We need the upper half of a small case for a lidar interface board that rides on a drone. Heights run from the case's floor, which sits on a 2 mm deck; x and y from the case's centre. The lower half is 37 × 42 mm with 2 mm corners and ends at 7.2 mm. The board's top face lies at 5.6 mm, with 2.4 mm holes at x ±13, y -1 and 15. Deck and lower half have holes at the same points, open from below. Two USB-C sockets face the wall at y = -21, centred at x ±7.5 and height 7.2 mm; their plugs' grips measure up to 12.35 × 6.5 mm. The lidar's plug comes from above at (0, 15) and needs 11 × 6 mm. Stay below 15 mm in height. Indoor use; 300 a year.

A quantity of 300 doesn't pay for a mould, so the lid is printed in PETG, top face down, and bosses and walls grow upward without support. Walls are 1.6 mm and the top is at 13 mm.

Four bosses, 5.4 mm across, reach 1.6 mm past the rim to the board's face and clamp the board as the case closes. They also take the screws: 2.2 × 13 mm thread-forming screws from under the deck end at 11 mm, which gives 5.4 mm of thread in 1.8 mm pilots that stop at 11.8 mm. The top stays unbroken except for the 11 × 6 mm opening for the lidar's plug.

The joint runs through the middle of the USB sockets, so the lid has only the upper half of each 9.8 × 4 mm mouth. A recess 0.7 mm deep, 12.8 × 7.2 mm over both halves, lets the plug's grip sink in.

The part in FreeCAD (millimetres):

```python
"""Case lid."""

import FreeCAD as App
import Part
from FreeCAD import Vector

SIDES = (-1, 1)
PCB = 1.6
CASE = (37, 42, 13)
CASE_WALL = 1.6
CASE_PITCH = (26, 16)
CASE_BOARD_Z, CASE_BOSS_D, CASE_BOSS_Y = 4, 5.4, 7
CASE_SPLIT = CASE_BOARD_Z + PCB + 1.6  # through the middle of the USB-C sockets
CASE_PORT_X, CASE_PORT, CASE_RECESS = 7.5, (9.8, 4), (12.8, 7.2, 0.7)  # USB-C socket, and the room of its plug's grip
CASE_PLUG_Y, CASE_PLUG = 15, (11, 6)


def grid(x, y, at=(0, 0)):
    """The four corners of a hole pattern."""
    return [(at[0] + i * x / 2, at[1] + j * y / 2) for i in SIDES for j in SIDES]


def pair(x, y):
    return [(-x, y), (x, y)]


CASE_BOSSES = grid(*CASE_PITCH, (0, CASE_BOSS_Y))


def rounded_box(size, corner, axis, radius):
    """A box from its low corner, with the four edges along an axis rounded."""
    box = Part.makeBox(*size, corner)
    edges = [e for e in box.Edges if abs(e.tangentAt(e.FirstParameter).dot(axis)) > 0.99]
    return box.makeFillet(radius, edges)


def case_shell(low, high):
    """The slice of the interface case between two heights, with its two USB-C mouths."""
    wide, long, tall = CASE
    along_y, along_z = Vector(0, 1, 0), Vector(0, 0, 1)
    shell = rounded_box(CASE, Vector(-wide / 2, -long / 2, 0), along_z, 2)
    rims = [e for e in shell.Edges if abs(e.CenterOfMass.z - tall / 2) > 1]
    shell = shell.makeChamfer(0.5, rims)
    shell = shell.cut(rounded_box(
        (wide - 2 * CASE_WALL, long - 2 * CASE_WALL, tall - 2 * CASE_WALL),
        Vector(-wide / 2 + CASE_WALL, -long / 2 + CASE_WALL, CASE_WALL), along_z, 0.6))
    for (w, h), depth, radius in ((CASE_PORT, CASE_WALL, 0.8), (CASE_RECESS[:2], CASE_RECESS[2], 0.6)):
        for x, z in pair(CASE_PORT_X, CASE_SPLIT):
            corner = Vector(x - w / 2, -long / 2, z - h / 2)
            shell = shell.cut(rounded_box((w, depth, h), corner, along_y, radius))
    return shell.common(Part.makeBox(2 * wide, 2 * long, high - low, Vector(-wide, -long, low)))


shell = case_shell(CASE_SPLIT, CASE[2])
boss_z = CASE_BOARD_Z + PCB
places = [Vector(x, y, boss_z) for x, y in CASE_BOSSES]
bosses = [Part.makeCylinder(CASE_BOSS_D / 2, CASE[2] - CASE_WALL - boss_z, p) for p in places]
lid = shell.multiFuse(bosses).removeSplitter()
for p in places:
    lid = lid.cut(Part.makeCylinder(0.9, CASE[2] - 1.2 - boss_z, p))
lid = lid.cut(Part.makeBox(
    *CASE_PLUG, CASE_WALL,
    Vector(-CASE_PLUG[0] / 2, CASE_PLUG_Y - CASE_PLUG[1] / 2, CASE[2] - CASE_WALL)))  # for the lidar's plug

result = lid.removeSplitter()
Part.show(result)
```
